- Outer side plate of a crawler track unit: it holds the outer ends of the wheel axles. 20 a year, two per machine.
- Datum: ground level at the track's middle; plus is toward the drive sprocket.
- Four road roller axles, M10 in their ends: at ±70 and ±210 mm, 75 mm up.
- Idler axle, M10: at -392 mm, 128.2 mm up. It must slide 12 mm outward to tension the track and 25 mm inward to release it.
- Two distance bars, M10: at ±140 mm, 155 mm up.
- A tensioner lug, 30 mm high, is welded to the inner face from -352 to -340 mm at idler height.
- The sprocket at +392 mm is carried by its motor and needs no support here.
- Load: one roller may take 2.3 kN on a stone, half of it on this plate. Mud and stones strike it.

Everything this plate holds lies in one plane, so it is a single 6 mm S235 laser cutting, with its edges broken and the lug welded on before coating.

The holes are 11 mm for M10. The idler gets an 11 mm slot whose end centres lie at -404 and -367 mm, which is the travel asked for. If a roller's clamp slipped, its screw would bear on the hole with 1,150 / (10 × 6) = 19 MPa, so 6 mm is ample.

The lower edge is 50 mm above the ground. That leaves 19.5 mm of steel under the roller holes and keeps the plate out of shallow ruts. The plate ends at +290 mm, since the sprocket needs no outer bearing. At the other end it runs to -455 mm, 51 mm past the idler's outermost position. The corners are cut back and rounded to 10 mm, so the plate has no sharp points to catch stems.

CAD program (FreeCAD, mm):

```python
"""Track guard."""

import math
import FreeCAD as App
import Part
from FreeCAD import Vector

CLEAR = {3: 3.4, 4: 4.5, 5: 5.5, 6: 6.6, 8: 9, 10: 11}  # ISO 273 medium
TRACK_T = 12
TREAD_H = 13
LINK = 49
SPROCKET_TEETH = 14
STRAIGHT_LINKS = 16
WHEEL_R = SPROCKET_TEETH * LINK / (2 * math.pi) - TRACK_T / 2  # the track keeps its pitch at the cords, in the middle of the band
WHEEL_Y, WHEEL_Z = STRAIGHT_LINKS * LINK / 2, WHEEL_R + TRACK_T + TREAD_H
ROAD_R = 50
ROAD_Y = (-210, -70, 70, 210)
ROAD_Z = ROAD_R + TRACK_T + TREAD_H
OUTER_T = 6
TAKE_UP = (-12, 25)
TRACK_TIES = [(-140, 155), (140, 155)]


def holes(points, d, depth):
    return [Part.makeCylinder(d / 2, depth, Vector(x, y, 0)) for x, y in points]


def outline(points, radius, t):
    corners = [Vector(x, y, 0) for x, y in points]
    face = Part.Face(Part.makePolygon(corners + corners[:1]))
    plate = face.extrude(Vector(0, 0, t))
    upright = [e for e in plate.Edges if e.BoundBox.ZLength > t / 2]
    return plate.makeFillet(radius, upright)


def slot(x0, x1, y, d, depth):
    r = d / 2
    edges = [
        Part.LineSegment(Vector(x0, y - r, 0), Vector(x1, y - r, 0)),
        Part.Arc(Vector(x1, y - r, 0), Vector(x1 + r, y, 0), Vector(x1, y + r, 0)),
        Part.LineSegment(Vector(x1, y + r, 0), Vector(x0, y + r, 0)),
        Part.Arc(Vector(x0, y + r, 0), Vector(x0 - r, y, 0), Vector(x0, y - r, 0)),
    ]
    wire = Part.Wire([e.toShape() for e in edges])
    return Part.Face(wire).extrude(Vector(0, 0, depth))


def axle_holes(t):
    cuts = holes([(y, ROAD_Z) for y in ROAD_Y], CLEAR[10], t)
    x0, x1 = [x - WHEEL_Y for x in TAKE_UP]
    cuts.append(slot(x0, x1, WHEEL_Z, CLEAR[10], t))  # the idler's take-up
    return cuts


part = outline([(-455, 100), (-400, 50), (260, 50), (290, 80), (290, 150), (255, 185), (-420, 185), (-455, 150)], 10, OUTER_T)
part = part.cut(axle_holes(OUTER_T) + holes(TRACK_TIES, CLEAR[10], OUTER_T))

result = part
Part.show(result)
```
